- Function: carries a swinging thigh lever of a child's stepping trainer on two ball bearings.
- Datum: the lever's outer face, on the axis; depth is measured inward.
- Lever: 10 mm aluminium plate with a 50.3 mm bore and four 4.5 mm holes on a 59 mm circle, at 45° to its length.
- Bearings: two 6004, 42 mm outside, 12 wide each, from depth 0 to 24. Their inner rings are clamped on the axle; the outer rings need a little end float.
- A 2 mm steel ring, 68 mm outside and 36 inside, lies on the lever's outer face. M4 × 20 screws pass through ring and lever.
- Room: a moving bar passes 38 mm from the axis at depths of 15 to 23; a fixed block under the pelvis pad, from 18 mm above the axis upward, begins at depth 31, and the beam's boss at depth 41.
- Load: 2,000 N radial, at the lever's mid-plane.
- Quantity: 300 a year.

A 10 mm plate is too thin to hold two bearings, so the hub gives them a long seat and clamps the plate to itself. It is turned from thick 6061-T6 tube and anodised. The bearing seat and the lever's seat are cut in one set-up, so they run true to each other.

The 42 mm bore is 24.2 mm deep. That leaves the outer rings 0.2 mm of float between the inner shoulder and the steel ring, so they aren't squeezed against the clamped inner rings. The shoulder is 4 mm thick and open to 36 mm, clear of the inner rings.

Outside, a 50 mm diameter centres the lever. Behind it a flange of 68 mm, 8 mm thick, backs the plate and has four M4 threads. One set of screws thus holds ring, lever and hub. The flange's 34 mm radius clears the moving bar by 4 mm. The hub ends at depth 28.2, 2.8 mm short of the pad's block.

The load lies 7 mm from the middle of the bearings: 14 N m, which the pair takes easily.

The part in CadQuery (millimetres):

```python
"""Lever hub. z = 0 is the lever's outer face; depth runs along -Z."""

import cadquery as cq

LEVER_T, HUB_D, HUB_FLANGE_D, HUB_PCD = 10, 50, 68, 59
HUB_BEARING, BEARING_GAP = (20, 42, 12), 0.2  # bore, outside and width of a bearing; the outer rings float by the gap


def hub_screws():
    return cq.Workplane("XY", origin=(0, 0, -LEVER_T)).polarArray(HUB_PCD / 2, 45, 360, 4)


bore, deep = HUB_BEARING[1] / 2, -2 * HUB_BEARING[2] - BEARING_GAP
piece = (
    cq.Workplane("XZ")
    .polyline([
        (bore + 0.5, 0),
        (HUB_D / 2 - 0.5, 0),
        (HUB_D / 2, -0.5),
        (HUB_D / 2, -LEVER_T),
        (HUB_FLANGE_D / 2, -LEVER_T),
        (HUB_FLANGE_D / 2, -LEVER_T - 8),
        (HUB_D / 2, -LEVER_T - 8),
        (HUB_D / 2, deep - 4),
        (bore - 3, deep - 4),
        (bore - 3, deep),
        (bore, deep),
        (bore, -0.5),
    ])
    .close()
    .revolve(360, (0, 0, 0), (0, 1, 0))
    .cut(hub_screws().circle(4 / 2).extrude(-8))
)

result = piece
```
